This piece joins a grinder's steel blade to the motor shaft, turns at 24,000 rpm among coffee beans, and must insulate the blade from the shaft electrically. Taking the shaft's shoulder as datum, an M4 threaded insert, 5 mm across and 6 mm long with a knurl, stands on it and is set in with heat; the blade is 0.8 mm thick with its underside at 1.6 mm, and has an 8 mm centre hole and two 2 mm holes 6.7 mm either side. Below, a soft collar 11.5 mm across round the shaft ends 0.6 mm under the datum and should be kept free of grounds, and the bowl's raised centre lies 3 mm under it. A jam puts 0.3 N·m through the joint, and we need 300,000 a year.

The joint must carry torque and insulate, so nylon (PA6) is moulded round the finished blade. The two mould halves clamp the blade along its middle plane.

The nylon runs through the blade's holes and locks it. In a jam the two 2 mm plugs alone would take 300 / 13.4 = 22 N each, or 3.6 MPa in shear across its two sections at the blade's faces, which nylon stands well. The insert sits in a cored seat 0.08 mm tighter than its body, and its knurl melts in. Nylon lies between it and the blade on every side, and the closed top keeps grounds out of the thread.

The hub is 18 mm across at the blade and narrows to a rounded dome 10 mm high. Underneath, a skirt reaches 1.5 mm down. It overlaps the collar by 0.9 mm, flings grounds outward, and stays about 1.5 mm off the bowl's raised centre.

The model, in OpenSCAD:

```openscad
/*
Hub. Moulded round the blade, with a seat for the insert and a skirt that flings grounds off the soft collar round the shaft
*/

$fn = 96;

BLADE_T = 0.8;
BLADE_ROOT = 11;
BLADE_HOLES = [[0, 8], [-6.7, 2], [6.7, 2]];  // place and diameter: for the insert, to key the hub
HUB_D = 18;
HUB_FOOT = 4;
HUB_DOME_R = 6;
HUB_H = 10;
BLADE_Z = 1.6;
SKIRT_H = 1.5;  // of the hub, round the soft collar
SKIRT_T = 1.6;
INSERT_D = 5;
INSERT_L = 6;
INSERT_GRIP = 0.08;

function unit(v) = v / norm(v);

// Points of the arc that rounds a corner between its two neighbours
function fillet(before, corner, after, r, steps = 16) =
    let (
        u = unit(before - corner),
        v = unit(after - corner),
        half = acos(u * v) / 2,
        centre = corner + unit(u + v) * r / sin(half),
        from = corner + u * r / tan(half) - centre,
        to = corner + v * r / tan(half) - centre,
        start = atan2(from.y, from.x),
        sweep = (atan2(to.y, to.x) - start + 540) % 360 - 180
    )
    [for (i = [0:steps]) let (a = start + sweep * i / steps) centre + r * [cos(a), sin(a)]];

// The flat middle of the blade, a little longer than the hub is wide
module blade() {
    linear_extrude(BLADE_T)
        difference() {
            square([HUB_D + 2, BLADE_ROOT], center = true);
            for (hole = BLADE_HOLES)
                translate([hole[0], 0])
                    circle(d = hole[1]);
        }
}

seat = (INSERT_D - INSERT_GRIP) / 2;
corners = [[HUB_D / 2, HUB_FOOT], [HUB_DOME_R + 0.3, HUB_FOOT + 0.4], [HUB_DOME_R, HUB_H]];
corner_radii = [1.2, 0.8, 4.5];
skirt = [[HUB_D / 2 - SKIRT_T - 0.2, 0], [HUB_D / 2 - SKIRT_T, -SKIRT_H], [HUB_D / 2, -SKIRT_H]];

module section() {
    outside = concat([skirt[2]], corners, [[0, HUB_H]]);
    rounded = [
        for (i = [0:len(corners) - 1])
            each fillet(outside[i], outside[i + 1], outside[i + 2], corner_radii[i])
    ];
    polygon(concat(
        [[seat, 0]], skirt, rounded,
        [
            [0, HUB_H], [0, INSERT_L + 1.5],
            [seat - 0.4, INSERT_L + 1], [seat - 0.3, INSERT_L], [seat, INSERT_L]
        ]
    ));
}

module hub() {
    difference() {
        rotate_extrude()
            section();
        translate([0, 0, BLADE_Z])
            blade();
    }
}

hub();
```
